A small fixed tray crowns a two-tier lazy susan in the English style of about 1850, in red-brown polished wood.

- It holds a bowl of fruit or flowers: 2 kg, on a base 160 mm across, which must stand flat and not slide off.
- It rests on a wooden boss with a flat top 103 mm across. Three 4 mm wood screws come up through the boss on a 44 mm circle, and each stands 11.5 mm above that face. They must not break through or show.
- Guests may twist it with up to 10 Nm.
- Dishes below must stay within reach, so keep it under 250 mm across.
- It is wiped with a damp cloth, in rooms that are dry in winter.
- The shop makes 60 a year.

The screws decide the thickness. They stand 11.5 mm into the wood, so I drill blind pilots 12 mm deep and make the floor 15 mm thick, which leaves 3 mm above them. Under a twist of 10 Nm each screw takes 150 N sideways.

The tray is mahogany, joined from boards and routed from both sides, so nothing is undercut.

The rim stands 6 mm above the floor, enough to stop a sliding bowl, and a hollow cove inside it is easy to wipe. The flat floor is at least 183 mm across for the 160 mm base.

Eight wide and eight narrow lobes form the outline, 219 mm across, and meet in creases that run down the outside. The underside curves up from the flat seat to the rim, so that the edge looks thinner than the floor is.

The part in FreeCAD (millimetres):

```python
"""Upper tray."""

import math
import FreeCAD as App
import Part
from FreeCAD import Vector

SCREW_PILOT = 2.8
GROUPS = 8
GROUP = 360 / GROUPS
LIP = 2
UPPER_R, UPPER_H = 109.5, 21
UPPER_FLOOR = 15
UPPER_LOBES = [(0, UPPER_R - 1.5, 26), (GROUP / 2, UPPER_R, 50)]
UPPER_OUTSIDE = [(-17, 0), (0, UPPER_H - LIP, 22), (-LIP, UPPER_H, LIP)]
UPPER_INSIDE = [(-12, UPPER_FLOOR), (-4.5, UPPER_H, 8)]
SCREWS, SCREW_RING, PILOT_DEPTH = 3, 22, 12  # count, radius of their circle, depth from the underside
STATIONS = 7  # points in even steps along an arc


def profile(rows):
    """The arcs through the rows, in order."""
    arcs = []
    for a, (r, z, bend) in zip(rows, rows[1:]):
        start, end = Vector(a[0], a[1], 0), Vector(r, z, 0)
        chord = end - start
        sag = bend - math.sqrt(bend**2 - (chord.Length / 2) ** 2)
        side = Vector(chord.y, -chord.x, 0).normalize()
        arcs.append(Part.Arc(start, (start + end) * 0.5 + side * sag, end).toShape())
    return arcs


def polar(r, angle):
    return Vector(r * math.cos(math.radians(angle)), r * math.sin(math.radians(angle)), 0)


def rim(lobes, out):
    """A tray's outline, moved outward by out: (start, middle, end) of each arc."""
    circles = [(polar(reach - r, angle + k * GROUP), r + out) for k in range(GROUPS) for angle, reach, r in lobes]
    corners = []
    for (a, ra), (b, rb) in zip(circles[-1:] + circles, circles):
        gap, way = (b - a).Length, (b - a).normalize()
        along = (ra**2 - rb**2 + gap**2) / (2 * gap)
        aside = Vector(0, 0, 1).cross(way) * math.sqrt(max(round(ra**2 - along**2, 6), 0))
        corners.append(min(a + way * along + aside, a + way * along - aside, key=lambda p: abs(p.Length - lobes[0][1] - out)))
    return [
        (p, c + ((p + q) * 0.5 - c).normalize() * abs(r), q)
        for (c, r), p, q in zip(circles, corners, corners[1:] + corners)
    ]


def outline(lobes, out, z):
    """The closed wire of the rim at height z."""
    up = Vector(0, 0, z)
    return Part.Wire([Part.Arc(*[p + up for p in arc]).toShape() for arc in rim(lobes, out)])


def lobed(lobes, rows):
    """The body whose side has the profile of the rows all along the lobes."""
    body = None
    for edge in profile(rows):
        sections = [outline(lobes, p.x, p.y) for p in edge.discretize(STATIONS)]
        part = Part.makeLoft(sections, True, False, False, 8)
        body = part if body is None else body.fuse(part)
    return body


pilots = [
    Part.makeCylinder(SCREW_PILOT / 2, PILOT_DEPTH, polar(SCREW_RING, k * 360 / SCREWS))
    for k in range(SCREWS)
]

result = lobed(UPPER_LOBES, UPPER_OUTSIDE).cut(lobed(UPPER_LOBES, UPPER_INSIDE)).cut(pilots)
Part.show(result)
```
